In a washer head, water at 250 bar passes from a fixed body into a spindle turning at about 2,400 rpm. This piston holds the stationary ring of the face seal and follows the spindle through 0.3 mm of end play.

Heights are from the body's underside. The spindle's seat face is at 4.5. The carbide ring on it is 10 mm across and 3.5 thick, its back at 8.0; it runs on a face from 7 to 8.5 mm in diameter. Above lies a slot 14.6 wide and 24 long, with its ceiling at 16.5. From there an 8 mm bore runs up to a cross bore that begins at 23.6. A spring of 10.6 outside diameter presses from the ceiling, giving 26 N at 7.2 long. A 5.5 x 1.5 O-ring with a 1 mm back-up ring seals the bore.

The piston mustn't turn, and needs a water way of 4 mm. We build 8,000 heads a year, one piston in each.

The seal's friction tries to turn the piston, so I make it from hexagon bar: 14.29 mm across flats slides in the 14.6 mm slot, and no separate key is needed. Stainless 303 turns well and stands the water.

The head is 3.8 mm thick, which leaves the spring its 7.2 mm. A pocket 10.1 mm across and 2.5 mm deep takes the carbide ring, bonded in, with a floor to carry the thrust.

The stem is 7.95 mm and ends at 23.2 mm above the body's underside, so it stays below the cross bore even when lifted 0.3 mm. Its groove is 3.15 mm wide with a 5.6 mm root, squeezing the O-ring from 1.5 to 1.2 mm. Around the 4 mm bore that leaves 0.8 mm of wall, the weakest place: 77 MPa at 250 bar.

With an 8 mm stem and the given ring, 65% of the water pressure closes the face.

The part in FreeCAD (millimetres):

```python
"""Seal piston. It floats in the body on an O-ring, and spring and water press its carbide ring onto the spindle's seat.

z runs up from the piston's lower face, which lies 5.5 mm above the body's underside.
"""

import math

import FreeCAD as App
import Part
from FreeCAD import Vector

GROOVE_W = 3.15
GROOVE_H = 1.2
PISTON_D, PISTON_BORE, PISTON_AF, PISTON_HEAD, PISTON_GROOVE, PISTON_L = 8, 4, 14.287, 3.8, 14.8, 17.7
RING_D = 10
RING_POCKET, STEM_D = (RING_D + 0.1, 2.5), PISTON_D - 0.05


def hexagon(across, start, length):
    """A hexagon along z, with flats toward y."""
    r = across / 2 / math.cos(math.pi / 6)
    points = [
        Vector(r * math.cos(math.radians(a)), r * math.sin(math.radians(a)), start)
        for a in range(0, 360, 60)
    ]
    outline = Part.makePolygon(points + points[:1])
    return Part.Face(outline).extrude(Vector(0, 0, length))


def seat(size, depth, *steps):
    """A bore with a lead-in for a seal, and the steps behind it."""
    bore = Part.makeCone(size / 2 + 0.3, size / 2, 0.5)
    return bore.multiFuse([Part.makeCylinder(d / 2, end) for d, end in ((size, depth), *steps)])


def groove(bore, start, end):
    """The room for seals or water round a shaft that lies in this bore."""
    base = Vector(0, 0, start)
    outer = Part.makeCylinder((bore + 1) / 2, end - start, base)
    return outer.cut(Part.makeCylinder(bore / 2 - GROOVE_H, end - start, base))


stem = Part.makeCylinder(STEM_D / 2, PISTON_L)
stem = stem.makeChamfer(0.3, [e for e in stem.Edges if e.BoundBox.ZMin > PISTON_L / 2])

piston = (
    hexagon(PISTON_AF, 0, PISTON_HEAD)
    .fuse(stem)
    .cut(groove(PISTON_D, PISTON_GROOVE - GROOVE_W / 2, PISTON_GROOVE + GROOVE_W / 2))
    .cut(seat(*RING_POCKET, (PISTON_BORE, PISTON_L)))
    .removeSplitter()
)

result = piston
Part.show(result)
```
